Six swinging legs of a small walking toy need their lower hip bearings tied into one part, which also joins the six posts of the cage above.

Take z = 0 at the hip posts' feet, on the toy's upright axis. Each hip post ends in a 2.6 mm pin reaching down to z -4. Three stand at radius 28.5 (-90, 30, 150°), three at radius 21 (-30, 90, 210°). The cage posts are 4.3 mm thick, end at z -0.8 with 1.8 mm bores, and stand at radius 27, 26° either side of each inner hip.

A carrier plate moves below, never higher than z -4.7. Its upright bosses, 8.4 mm thick, circle by 4 mm about points at radius 15.2 (outer hips' angles) and 37 (inner hips' angles). Links swing just above z = 0, except within 4 mm of each cage post's axis.

A hip presses down with up to 2.5 N, when one leg takes all the weight. The legs are stood in this part before the cage goes on. We need 50,000 a year.

The circling bosses leave only a zigzag path, outside the inner three and inside the outer three. I follow it with a ring 4.8 mm wide, measured radially, and 1.6 mm thick from hip to post to hip. The hip sockets then clear the bosses by 25.7 - 23.4 = 2.3 mm at the outer hips and 28.8 - 23.8 = 5 mm at the inner ones. The ring itself comes nearer: its straight runs beside the outer hips pass 10.1 mm from the middle of a boss's circle, and the boss reaches 4 + 4.2 = 8.2 mm, which leaves 1.9 mm.

Each hip socket is a 5.6 mm barrel bored 2.75 mm. It is 4 mm deep, much deeper than the ring, so that a leg stands up by itself while the base is still open. It stops 0.6 mm above the carrier.

Each cage post stands in a cup 2.8 mm deep, which guides it over its screw hole. A 2.4 mm hole lets a 2.2 mm tapping screw in from below. The loads are small, so ABS is enough, and moulding forms the twelve seats in one piece in their right places.

The part in FreeCAD (millimetres):

```python
"""Spider. Heights count from the toy's own origin: the hip posts' feet, z = 0 in the brief, are at z = 31.1 here."""

import math
import FreeCAD as App
import Part
from FreeCAD import Vector

DRAFT = 1.0
PIN_DRAFT = 0.6
CLOSE = 0.15  # running fit of the hip pins, on the diameter
SCREW_HOLE = 2.4
AZIMUTHS = {"A": (-90, 30, 150), "B": (-30, 90, 210)}
HIP_R = {"A": 28.5, "B": 21.0}
HIP_Z = 34.5
HIP_PIN = 2.6
HIP_FOOT = 3.4
HIP_PIN_L = (4.0, 3.6)
POST_R, POST_OFF, POST_D = 27.0, 26, 4.6
POSTS = [a + s * POST_OFF for s in (1, -1) for a in AZIMUTHS["B"]]
SPIDER_Z = (28.7, 30.3)


def polar(r, angle):
    return r * math.cos(math.radians(angle)), r * math.sin(math.radians(angle))


def outline(corners, inset=0.0, z=0.0):
    """A closed wire through counter-clockwise corners (x, y), moved in by inset."""
    points = [Vector(x, y, z) for x, y in corners]
    moved = []
    for k, p in enumerate(points):
        a = (p - points[k - 1]).normalize()
        b = (points[(k + 1) % len(points)] - p).normalize()
        moved.append(p + Vector(-a.y - b.y, a.x + b.x, 0) * (inset / (1 + a.dot(b))))
    return Part.makePolygon(moved + moved[:1])


def lean(height, draft):
    return abs(height) * math.tan(math.radians(draft))


def prism(corners, z0, z1, draft=DRAFT):
    """An outline drawn from height z0 to z1 and narrowing by its draft."""
    return Part.makeLoft([outline(corners, 0, z0), outline(corners, lean(z1 - z0, draft), z1)], True, True)


def frustum(at, r0, z0, r1, z1):
    """A cone or cylinder with radius r0 at height z0 and r1 at z1."""
    base, way = Vector(at[0], at[1], z0), Vector(0, 0, math.copysign(1, z1 - z0))
    if r0 == r1:
        return Part.makeCylinder(r0, abs(z1 - z0), base, way)
    return Part.makeCone(r0, r1, abs(z1 - z0), base, way)


def round_bar(at, d, z0, z1, draft=PIN_DRAFT, mouth=0.0):
    """A pin, boss or bore of diameter d at z0 that narrows by its draft toward z1; mouth flares it at z0."""
    way, end = math.copysign(1, z1 - z0), d / 2 - lean(z1 - z0, draft)
    bar = frustum(at, d / 2, z0 + way * mouth, end, z1)
    if mouth:
        bar = bar.fuse(frustum(at, d / 2 + mouth, z0, d / 2, z0 + way * mouth))
    return bar


def barrel(at, d, z0, z1, draft=PIN_DRAFT, mid=0.0):
    """A round of diameter d at a parting, with draft toward both ends."""
    lower, upper = (frustum(at, d / 2, mid, d / 2 - lean(z - mid, draft), z) for z in (z0, z1))
    return lower.fuse(upper)


def hips():
    return [(k, a) for k in "AB" for a in AZIMUTHS[k]]


(z0, z1), seat = SPIDER_Z, HIP_Z - HIP_FOOT - 0.1
knots = sorted([(a % 360, HIP_R[k]) for k, a in hips()] + [(a % 360, POST_R) for a in POSTS])
spider = prism([polar(r + 2.4, a) for a, r in knots], z0, z1)
spider = spider.cut(prism([polar(r - 2.4, a) for a, r in knots], z1, z0))

bosses, bores = [], []
for k, a in hips():
    at = polar(HIP_R[k], a)
    bosses.append(barrel(at, 5.6, seat - HIP_PIN_L[0], seat, mid=z0))  # deep enough to stand a leg upright while the base is open
    bores.append(round_bar(at, HIP_PIN + CLOSE, seat, seat - HIP_PIN_L[0], draft=0, mouth=0.3))
for a in POSTS:
    at = polar(POST_R, a)
    bosses.append(round_bar(at, POST_D + 2.4, z0, z1 + 2.8))
    bores.append(round_bar(at, POST_D + 0.2, z1 + 2.8, z1, mouth=0.2))
    bores.append(round_bar(at, SCREW_HOLE, z1, z0))

spider = spider.multiFuse(bosses).removeSplitter()
for bore in bores:
    spider = spider.cut(bore)

result = spider.removeSplitter()
Part.show(result)
```
